A wafer etcher, built 60 times a year, needs one round table that heats a 150 mm wafer to 100 °C and rises 65 mm to shut a fluorine-plasma chamber off from the vacuum lock below. Heights count down from the wafer's seat: when raised, the flat face round the chamber's 166 mm opening lies at 8 mm and must be sealed against; the hollow M50x1.5 stem, 39 mm inside, ends at 19 mm; when lowered, the lock's floor lies at 23 mm, with a 63 mm hole, 8 mm deep, round the stem and 100 mm of free radius above it. A ring heater, 84 to 124 mm in diameter and 6 mm thick, is held from below by three M4 screws on a 104 mm circle, three 3 mm lift pins pass on a 32 mm circle, wafers arrive up to 2 mm off centre, and the stem pushes with up to 1740 N.

Three jobs meet in one body: wafer seat, hot plate and valve disc. I turn it from 6061-T6, which spreads the heat well, and hard anodise it against the fluorine.

- **Pocket:** 151.4 mm at the floor, opening to 154 mm at the top. That gathers a wafer lying 2 mm off centre.
- **Step:** the 162 mm upper part enters the 166 mm opening with 2 mm all round. The 190 mm rim, 8 mm below the seat, stays outside and seals.
- **Seal:** a 180 x 3 mm O-ring in a dovetail groove 2.4 mm deep is squeezed by 20%. A plain groove 4 mm wide would leave the ring 0.5 mm free on each side, so nothing would hold it when the table drops: warm rubber sticks to the chamber's face and can be pulled out. The dovetail, centred on 183 mm, has a 2.6 mm mouth, 0.4 mm narrower than the cord, and flanks leaning 24° from upright. It is 4.7 mm wide at its floor, and the ring fills 80% of it, which leaves warm rubber room to swell.
- **Heater groove:** in the underside, 6 mm deep, so the heater lies flush and the table can sink to 2 mm above the floor. The 15 mm left above it carries the thrust: 1740 N x 50 mm / (2π x 42 mm) = 330 N, and 6 x 330 / 15² = 9 MPa.
- **Hub:** 58 mm across, so it dips into the floor's 63 mm hole. It holds 10 mm of thread, and a small O-ring seals the stem's end.

The model, in OpenSCAD:

```openscad
// Pedestal. Raised, its rim shuts the isotropic chamber off from the lock.
// Drawn lowered, with z up from the lock's underside: the wafer's seat is at z = 63, the lock's floor at z = 40.

$fn = 240;
eps = 0.01;

CORD = 3;  // the rim's FKM seal, which opens at every wafer
DOVETAIL = [2.6, 24];  // its groove's mouth, narrower than the cord, and the flanks' lean from upright: they hold the ring when the pedestal drops
THIN_GROOVE = [2.8, 1.5];
RING_STRETCH = 0.4;
WAFER_D = 150;
POCKET_R = WAFER_D / 2 + 0.7;
LOCK_H = 120;
LOCK_FLOOR = 40;
PEDESTAL_STROKE = 65;
CHUCK_Z = 63;
LIFTER_TOP = 44;
LIFTER_D = 50;
PEDESTAL_GROOVE_D = 2.4;
HEATER_R = [42, 62];
HEATER_T = 6;

PIN_CIRCLE = 32;
TUBE_RING = 42;
HEATER_Z = LOCK_FLOOR + 2;
HEATER_SCREW_CIRCLE = HEATER_R[0] + HEATER_R[1];

rim = LOCK_H - PEDESTAL_STROKE;

// The lead-in of a wafer pocket, from its top down: it gathers a wafer that comes 2 off centre.
function pocket_wall(floor) = [[POCKET_R + 1.3, floor + 3], [POCKET_R, floor + 0.8]];

module circle_of(d, count, start = 0)
    for (k = [0 : count - 1])
        rotate([0, 0, start + 360 * k / count])
            translate([d / 2, 0, 0])
                children();

module bore(d, start, end)
    translate([0, 0, start])
        cylinder(d = d, h = end - start);

module ring(inner, outer, start, end)
    rotate_extrude()
        translate([inner, start])
            square([outer - inner, end - start]);

module body()
    rotate_extrude()
        polygon(concat(
            [
                [0, LIFTER_TOP],
                [LIFTER_D / 2, LIFTER_TOP],
                [LIFTER_D / 2, LIFTER_TOP - 10],
                [29, LIFTER_TOP - 10],
                [29, LOCK_FLOOR + 2],
                [95, LOCK_FLOOR + 2],
                [95, rim],
                [81, rim],
                [81, CHUCK_Z + 3]
            ],
            pocket_wall(CHUCK_Z),
            [[POCKET_R, CHUCK_Z], [0, CHUCK_Z]]
        ));

// The dovetail groove in the rim, for an O-ring of bore 180.
module rim_groove() {
    mouth = DOVETAIL[0] / 2;
    foot = mouth + PEDESTAL_GROOVE_D * tan(DOVETAIL[1]);
    rotate_extrude()
        translate([(180 + CORD) / 2, rim])
            polygon([
                [-foot, -PEDESTAL_GROOVE_D],
                [foot, -PEDESTAL_GROOVE_D],
                [mouth, 0],
                [mouth, eps],
                [-mouth, eps],
                [-mouth, 0]
            ]);
}

// A snug ring is stretched over the inner wall, and stays there while its piece is handled.
module tube_groove() {
    inner = (TUBE_RING + RING_STRETCH) / 2;
    ring(inner, inner + THIN_GROOVE[0], LIFTER_TOP - eps, LIFTER_TOP + THIN_GROOVE[1]);
}

difference() {
    body();

    // lift pins
    circle_of(PIN_CIRCLE, 3)
        bore(3.5, LIFTER_TOP - eps, CHUCK_Z + eps);

    rim_groove();
    tube_groove();

    // heater and its screws
    ring(HEATER_R[0] - 0.2, HEATER_R[1] + 0.2, HEATER_Z - eps, HEATER_Z + HEATER_T);
    circle_of(HEATER_SCREW_CIRCLE, 3, 90)
        bore(4, HEATER_Z - eps, HEATER_Z + HEATER_T + 9);
}
```
